Contact for one phase of a motor's plug; 600,000 a year.

- Takes a sprung 4 mm bullet pin, 8 mm long. The spring is in the pin.
- Carries 66 A held and 84 A in bursts.
- Housing, measured back from its front face: a hole 10 mm long, 5.5 mm across over the first 3 mm and slightly wider behind. The contact goes in from the back and must stop with its mouth at the front face.
- Behind the hole is a space 5 mm deep and 6.3 mm wide that is later filled with resin; contacts stand 9 mm apart there.
- A stranded copper lead, 3.3 mm over its insulation, is soldered to the back before the resin is poured.
- Wet, corrosive air; plugged and unplugged at each motor change.

The pin brings the spring, so the contact can be a plain closed tube with no slits to weaken or to let resin through. That makes it a turned part, and C360 brass cuts fastest at 600,000 a year. Gold plating over a layer of nickel keeps its surface from corroding; straight on brass, zinc would come through the gold.

The barrel is 5.35 mm outside, an easy fit in the 5.5 mm hole, with a 4 mm bore 9 mm deep for the 8 mm pin. Its 9.9 mm² of brass over 9 mm is 0.06 milliohm, or 0.3 W at 66 A. A 0.3 mm chamfer leads the pin in.

A collar, 6.1 mm across and 0.8 mm thick, stops it 10 mm behind the mouth, and the resin then locks the collar in. The solder cup is 4.4 mm outside with a 3.4 mm bore, 3.5 mm deep. It ends 3.8 mm behind the hole, inside the resin. A solid web of 1.3 mm keeps solder out of the pin's bore.

The model, in CadQuery:

```python
"""Socket. z runs toward the mouth, which lies at z = 8, the housing's front face; the hole's back end is at z = -2."""

import cadquery as cq

LEAD_IN = 0.3
SOCKET_D = 5.5
SOCKET_BORE = 4
SOCKET_DEPTH = 9
SOCKET_PLAY = 0.15
NOSE_H = 8
FLANGE_T = 2
COLLAR_D, COLLAR_T, CUP_D, CUP_BORE, CUP_L, CUP_DEPTH = 6.1, 0.8, 4.4, 3.4, 3, 3.5


def turned(profile):
    """The half section (r, z) of a round piece."""
    return cq.Workplane("XZ").polyline(profile).close()


def socket_profile():
    """The socket's outside as (r, z), from its solder cup to its mouth."""
    r, back = (SOCKET_D - SOCKET_PLAY) / 2, -FLANGE_T - COLLAR_T
    return [(CUP_D / 2, back - CUP_L), (CUP_D / 2, back), (COLLAR_D / 2, back), (COLLAR_D / 2, -FLANGE_T), (r, -FLANGE_T), (r, NOSE_H - 0.4), (r - 0.15, NOSE_H)]


end = -FLANGE_T - COLLAR_T - CUP_L
socket = turned([(0, end + CUP_DEPTH), (CUP_BORE / 2, end + CUP_DEPTH), (CUP_BORE / 2, end), *socket_profile(), (SOCKET_BORE / 2 + LEAD_IN, NOSE_H),
                 (SOCKET_BORE / 2, NOSE_H - LEAD_IN), (SOCKET_BORE / 2, NOSE_H - SOCKET_DEPTH), (0, NOSE_H - SOCKET_DEPTH)]).revolve(360, (0, 0, 0), (0, 1, 0))

result = socket
```
